- A sheet of the rotor core in an eight-pole servo motor, needed 136,000 times a year; the core is 68 mm long.
- Shaft: seat of 24.03 mm, with a key 8 mm wide whose top is 15 mm from the axis.
- Magnets: two rows of eight, end to end, each 17 wide, 3.6 thick and 33.5 long. The middle of each crown must reach a 54.2 mm circle. They are flat underneath and bonded on.
- The stator has twelve teeth, so the rotor cogs 24 times a turn; the two rows should cancel this.
- Peak torque 18 N m, speed up to 3,000 rpm, with frequent starts and reversals, so low inertia helps.

One sheet should serve both magnet rows, so that one progressive die makes the whole core. Cogging repeats every 360 / 24 = 15°, and rows half of that apart, 7.5°, cancel its main part. I put the keyway 3.75° off a pole. Half the stack is turned over on the same key, and its poles land 3.75° to the other side.

The magnet seats are flats 23.5 mm from the axis: 27.1 less 3.6. Each is 17.2 wide, between noses that reach a 52 mm circle and stand about 1 mm above the flat. They place the magnets and back up the bond against sideways force.

The bore is 24 mm, a 0.03 press on the shaft. The keyway is 8.06 wide and ends 15.3 from the axis, so the key bears on its sides only. Four 6 mm holes, one under every second pole, save inertia and leave 3 mm of steel below the magnet seats.

The model, in build123d:

```python
"""Rotor lamination. The keyway lies half the skew off a pole, so the half stack that is turned over gives the whole skew."""

import math
from build123d import *

SHEET = 0.5
POLES, SKEW = 8, 7.5
CORE_BORE = 24
CORE_D = 52
CORE_R = 0.3
CORE_HOLE, CORE_HOLE_PCD = 6, 35  # under every second pole, against inertia
MAGNET_SEAT = 23.5
MAGNET_W = 17
MAGNET_PLAY = 0.2
CORE_KEY = (8, 7, 63)
CORE_KEY_HUB = 3.3
CORE_KEY_PLAY = 0.06


def polar(radius, angle):
    return radius * math.cos(math.radians(angle)), radius * math.sin(math.radians(angle))


def swung(points, angle):
    c, s = polar(1, angle)
    return [(x * c - y * s, x * s + y * c, *rest) for x, y, *rest in points]


def outline_face(points):
    with BuildSketch() as shape:
        Polygon(*[point[:2] for point in points], align=None)
        for radius in {point[2] for point in points if len(point) > 2}:
            corners = [point[:2] for point in points if point[2:] == (radius,)]
            fillet([v for v in shape.vertices() if any(math.dist((v.X, v.Y), c) < 1e-4 for c in corners)], radius)
    return shape.sketch


POLE_ANGLES = [90 + SKEW / 2 + 360 * k / POLES for k in range(POLES)]
SEAT_HALF = (MAGNET_W + MAGNET_PLAY) / 2
NOSE = math.sqrt((CORE_D / 2) ** 2 - SEAT_HALF**2)
CORE_OUTLINE = [p for angle in POLE_ANGLES for p in swung([(NOSE, -SEAT_HALF, CORE_R), (MAGNET_SEAT, -SEAT_HALF, CORE_R), (MAGNET_SEAT, SEAT_HALF, CORE_R), (NOSE, SEAT_HALF, CORE_R)], angle)]
CORE_HOLES = [polar(CORE_HOLE_PCD / 2, angle) for angle in POLE_ANGLES[1::2]]
CORE_KEYWAY = [(x * (CORE_KEY[0] + CORE_KEY_PLAY) / 2, y, CORE_R) for x, y in ((1, CORE_BORE / 4), (1, CORE_BORE / 2 + CORE_KEY_HUB), (-1, CORE_BORE / 2 + CORE_KEY_HUB), (-1, CORE_BORE / 4))]

with BuildPart() as lamination:
    with BuildSketch():
        add(outline_face(CORE_OUTLINE))
        Circle(CORE_BORE / 2, mode=Mode.SUBTRACT)
        add(outline_face(CORE_KEYWAY), mode=Mode.SUBTRACT)
        with Locations(*CORE_HOLES):
            Circle(CORE_HOLE / 2, mode=Mode.SUBTRACT)
    extrude(amount=SHEET)

result = lamination.part
```
